When a hand crank is pushed onto a motor-driven transfer switch, a small rocker must pass the press of the crank's skirt to a microswitch in the next housing, which opens about 2 mm before the skirt is home. Take the pivot line as datum, with x from the main shaft, whose axis lies 12 behind it: the cap's side walls, at x = ±19.5 to ±21.5, have bearing slots 4.2 wide, the cap's underside is at z = 2.4 and a housing roof at z = -2.1. The skirt, a ring 21.3 to 24.2 from the shaft's axis, stops at z = 4.9 above a cap window 6.5 wide at x = 3.5, 9 to 13 forward; the switch's upright plunger stands at x = -31.9, 6.5 forward, with its free tip at z = 0.2, opens after 0.8 and bottoms after 2.4, and 10,000 rockers are needed a year.

One moulding joins a button under the skirt to an arm over the switch, 35 mm to the side. Glass-filled PA6 keeps the 4 mm shaft between them stiff, as twist would delay the switch.

- **Button:** it stands up to z = 7.9, so the skirt pushes it down 3 mm and turns the rocker by 16 degrees.
- **Switch arm:** its flat underside lies level with the pivot. At 16 degrees it presses 6.5 x tan 16° + 0.2 = 2.1, inside the plunger's 2.4. The switch opens after about 5 degrees.
- **Button arm:** its underside rises by 1.6 toward the tip, 12.3 out. A level underside would strike the housing roof at asin(2.1/12.3) = 10 degrees, too early.
- **Return:** the switch's own spring lifts the arms against the cap, so no other spring is needed.
- **Bearing:** the shaft is laid on the roof, and the cap's slots close over it.

CAD program (OpenSCAD, mm):

```openscad
// Handle latch. The handle's skirt presses its button in every position, also when padlocked; its second arm then opens the handle switch, which keeps the motor off.

$fn = 96;

DRAFT = 0.5;
WALL = 2;
ROOT_R = 0.5;
LEAD_IN = 0.5;
PLAY = 0.1;
CAP_TOP = 37;
MECH_W = 43;
SHAFT_X = -MECH_W / 2;
STAPLE_AT = [3.5, -48, 34.8];
LATCH_AT = [-12, 32.6];
LATCH_D = 4;
LATCH_W = 6;
// the button arm's length, the rise of its underside, and where the other arm meets the switch
LATCH_ARM = 12.3;
LATCH_TIP = 1.6;
LATCH_PRESS = 6.5;
LATCH_BUTTON = [9.4, 11];
LATCH_BUTTON_TOP = 40.5;
LATCH_BOSS = 5;
CASE_X = [-125, -MECH_W];
CASE_FLOOR = 2.2;
SWITCH_T = 6.4;
PLUNGER_D = 2;

LATCH_SWITCH_X = CASE_X[1] - CASE_FLOOR - LATCH_BOSS - SWITCH_T;
LATCH_ARMS = [STAPLE_AT[0], LATCH_SWITCH_X + SWITCH_T / 2 - SHAFT_X];

roof = CAP_TOP - WALL - LATCH_AT[1];
top = LATCH_BUTTON_TOP - LATCH_AT[1];
rear = LATCH_BUTTON[0];
front = LATCH_BUTTON[1];
eps = 0.01;

// Extrudes a (y, z) profile along x, centred on x = 0.
module pad(width) {
    rotate([90, 0, 90])
        linear_extrude(height = width, center = true)
            children();
}

module arm(reach, rise) {
    pad(LATCH_W)
        polygon([
            [0, 0],
            [0, LATCH_D / 2 - PLAY],
            [-LATCH_D, roof],
            [-reach, roof],
            [-reach, rise],
            [-LATCH_D / 2, 0]
        ]);
}

// The button's side view, rounded at the top only; its foot sinks into the arm.
module button_profile() {
    hull() {
        offset(r = ROOT_R) offset(delta = -ROOT_R)
            polygon([
                [-rear, roof],
                [-rear - PLAY, top],
                [-front, top],
                [-LATCH_ARM, roof]
            ]);
        translate([-LATCH_ARM, roof - eps])
            square([LATCH_ARM - rear, eps]);
    }
}

module button() {
    half = LATCH_W / 2;
    half_top = half - (top - roof) * tan(DRAFT);
    intersection() {
        pad(LATCH_W + 2)
            button_profile();
        // drafted sides
        rotate([90, 0, 0])
            linear_extrude(height = 4 * LATCH_ARM, center = true)
                polygon([
                    [-half, roof - 1],
                    [half, roof - 1],
                    [half, roof],
                    [half_top, top],
                    [-half_top, top],
                    [-half, roof]
                ]);
    }
}

module latch() {
    start = LATCH_ARMS[1] - LATCH_W / 2;
    union() {
        translate([start, 0, 0])
            rotate([0, 90, 0])
                cylinder(d = LATCH_D, h = MECH_W / 2 - LEAD_IN - start);
        translate([LATCH_ARMS[0], 0, 0]) {
            arm(LATCH_ARM, LATCH_TIP);
            button();
        }
        translate([LATCH_ARMS[1], 0, 0])
            arm(LATCH_PRESS + PLUNGER_D, 0);
    }
}

latch();
```
